The hub carries a rubber tyre on a small robot car and pushes onto its drive shaft by hand. Distances along the axle are from the tyre's middle plane, positive outward. The shaft is 5.4 mm round and 3.7 over two flats at its root, and tapers by 0.55° a side to 5.24 and 3.54 at its end; it starts at a shoulder at −9.0 and ends at −0.5, with a pilot for an optional screw. The tyre is 7.6 mm wide with a relaxed bore of 61.4 mm, and has a groove 2 mm wide and 0.8 deep at its middle. Fixed bolt ends reach −6.9 at radii up to 24 mm. Each wheel takes 27 N radially, 2 N sideways and 0.08 N m. It must stay on in use and come off without tools. Indoor use; 10,000 a year.

A one-piece ABS moulding gives rim, web and socket at this volume. The 63 mm rim stretches the tyre by 2.6%, and a rib 2 mm wide fills its groove and stops it walking off. The web is 1.6 mm thick, with eight 8 mm holes on a 35 mm circle; 5.4 mm of web remains between them. It lies well clear of the bolt ends.

A 9 mm sleeve reaches in to the shaft's shoulder and gives the socket 8.7 mm of depth, which steadies the wheel against tilt. The radial load acts 0.5 mm beyond the shaft's end, so that end carries slightly more than the whole of it: 27 × 9.0 / 8.5 = 29 N, against 2 N the other way at the shoulder. Four 1 mm gussets tie the sleeve to the boss.

The socket's flats, with 0.05 mm of play, carry the torque. Four crush ribs grip the flats, but only in the last 3 mm, so the wheel slides freely until the end. I estimate 45 N to fit or pull it, far above the 2 N side load; this needs a test. A 2.8 mm centre hole admits the optional screw.

CAD program (CadQuery, mm):

```python
"""Wheel hub."""

import math
import cadquery as cq

CASE_Y, WHEEL_Y = 38.2, 59.5  # middle planes of gear case and wheel
DRAFT, CORE_DRAFT = 1, 0.55  # degrees: walls; bores and the wheel's seat
LEAD_IN = 0.3
CRUSH, CRUSH_W = 0.1, 0.6  # how far a crush rib, as moulded, stands into its shaft, and its width
SLIP = 0.05
JOURNAL_END = 12.3
SHAFT_D = 5.4
SHAFT_FLATS = 3.7
RIM_D, RIM_W, RIM_T, WEB_T = 63, 7.2, 1.2, 1.6
STEP_D, STEP_W, STEP_BLEND = 57, 3.6, 2
RIB_W, RIB_H = 2, 0.8  # keeps the tyre on
HOLES, HOLE_D, HOLE_CIRCLE = 8, 8, 35
BOSS_D, BOSS_TOP, RECESS_D, RECESS_DEPTH, CENTRE_HOLE = 19, 2.2, 5.5, 1.4, 2.8
SLEEVE_D, SOCKET_FLOOR, GUSSET_T = 9, -0.3, 1
SLEEVE_END = CASE_Y + JOURNAL_END - WHEEL_Y
GRIP_L = 3  # the crush ribs stand only at the socket's floor, so that the wheel goes on and off without bending what holds the shaft
MARK_D, MARK_CIRCLE, MARK_DEPTH = 3.5, 48, 0.15  # ejector pins' marks on the inner face


def lean(height, degrees=DRAFT):
    """How far a drafted wall moves over that height."""
    return height * math.tan(math.radians(degrees))


def half_section(*points):
    """A section for revolving about z, from (r, z) corners; a third number rounds that corner."""
    corners = [p[:2] for p in points]
    section = cq.Sketch().polygon(corners + corners[:1])
    for r, z, radius in (p for p in points if len(p) == 3):
        section = section.vertices(cq.selectors.NearestToPointSelector((r, z, 0))).fillet(radius).reset()
    return section


def flatted(diameter, flats):
    """A circle with two flats, which face along y."""
    return cq.Sketch().circle(diameter / 2).rect(diameter + 1, flats, mode="i")


def crush_rib(wall, start, end, taper=0):
    """A rib up a bore's wall, with a ramp at its start; it stands CRUSH into a shaft whose face lies at x = wall."""
    reach = wall - CRUSH
    sections = []
    for z, crest in ((start, reach + 3 * CRUSH), (start + 1, reach - lean(1, taper)), (end, reach - lean(end - start, taper))):
        points = [(crest, -CRUSH), (crest + 3 * CRUSH, -CRUSH_W / 2), (crest + 3 * CRUSH, CRUSH_W / 2), (crest, CRUSH)]
        sections.append(cq.Wire.makePolygon([cq.Vector(x, y, z) for x, y in points], close=True))
    return cq.Workplane(obj=cq.Solid.makeLoft(sections, True))


rim, lip, web, boss = RIM_D / 2, RIM_D / 2 - RIM_T, WEB_T / 2, BOSS_D / 2
draft = lean(RIM_W / 2)
outer_rim = [(STEP_D / 2 - 1, web, STEP_BLEND), (STEP_D / 2, STEP_W / 2, 0.5), (lip, STEP_W / 2), (lip + draft, RIM_W / 2, 0.3), (rim - draft, RIM_W / 2, 0.3), (rim, RIB_W / 2), (rim + RIB_H, RIB_W / 2 - 0.2)]
inner_rim = [(r, -z, *rest) for r, z, *rest in outer_rim[::-1]]
hollow, sleeve = BOSS_TOP - WEB_T, SLEEVE_D / 2

gusset_foot = GUSSET_T / 2 - lean(5)
gusset = (
    cq.Workplane("XZ")
    .polyline([(sleeve - 0.5, hollow), (sleeve - 0.5, -4), (boss - 1, -web), (boss - 1, hollow)])
    .close()
    .extrude(GUSSET_T, both=True)
    .intersect(
        cq.Workplane("YZ")
        .polyline([(-GUSSET_T / 2, hollow), (-gusset_foot, hollow - 5), (gusset_foot, hollow - 5), (GUSSET_T / 2, hollow)])
        .close()
        .extrude(boss)
    )
)

rib_start = SOCKET_FLOOR - GRIP_L
rib = crush_rib(SHAFT_FLATS / 2 - lean(rib_start - SLEEVE_END, CORE_DRAFT), rib_start, SOCKET_FLOOR, CORE_DRAFT)
ribs = [rib.translate((0, y, 0)).rotate((0, 0, 0), (0, 0, 1), turn) for turn in (90, 270) for y in (-SHAFT_D / 4, SHAFT_D / 4)]

section = half_section(
    (CENTRE_HOLE / 2, BOSS_TOP - RECESS_DEPTH), (RECESS_D / 2, BOSS_TOP - RECESS_DEPTH), (RECESS_D / 2 + lean(RECESS_DEPTH), BOSS_TOP),
    (boss - 0.5, BOSS_TOP, 0.6), (boss, web, 0.5), *outer_rim, *inner_rim,
    (boss - 1.3, -web, 0.5), (boss - 1.8, hollow, 0.4), (sleeve + lean(hollow - SLEEVE_END), hollow), (sleeve, SLEEVE_END, 0.4), (CENTRE_HOLE / 2, SLEEVE_END))
hub = cq.Workplane("XZ").placeSketch(section).revolve(360, (0, 0, 0), (0, 1, 0))
for turn in (45, 135, 225, 315):
    hub = hub.union(gusset.rotate((0, 0, 0), (0, 0, 1), turn))

holes = cq.Workplane("XY").polarArray(HOLE_CIRCLE / 2, 0, 360, HOLES).circle(HOLE_D / 2).extrude(RIM_W / 2, both=True)
marks = (
    cq.Workplane("XY", origin=(0, 0, -web))
    .polarArray(MARK_CIRCLE / 2, -180 / HOLES, 360, HOLES)
    .circle(MARK_D / 2)
    .extrude(MARK_DEPTH)
)
# for the BO double-flat shaft: the flats drive, four crush ribs grip
socket = (
    cq.Workplane("XY", origin=(0, 0, SLEEVE_END))
    .placeSketch(flatted(SHAFT_D + SLIP, SHAFT_FLATS + SLIP))
    .extrude(SOCKET_FLOOR - SLEEVE_END, taper=CORE_DRAFT)
)
hub = hub.cut(holes).cut(marks).cut(socket)

mouth = hub.faces("<Z").val().innerWires()[0]
hub = hub.newObject(mouth.Edges()).chamfer(LEAD_IN)
for rib in ribs:
    hub = hub.union(rib)

result = hub
```
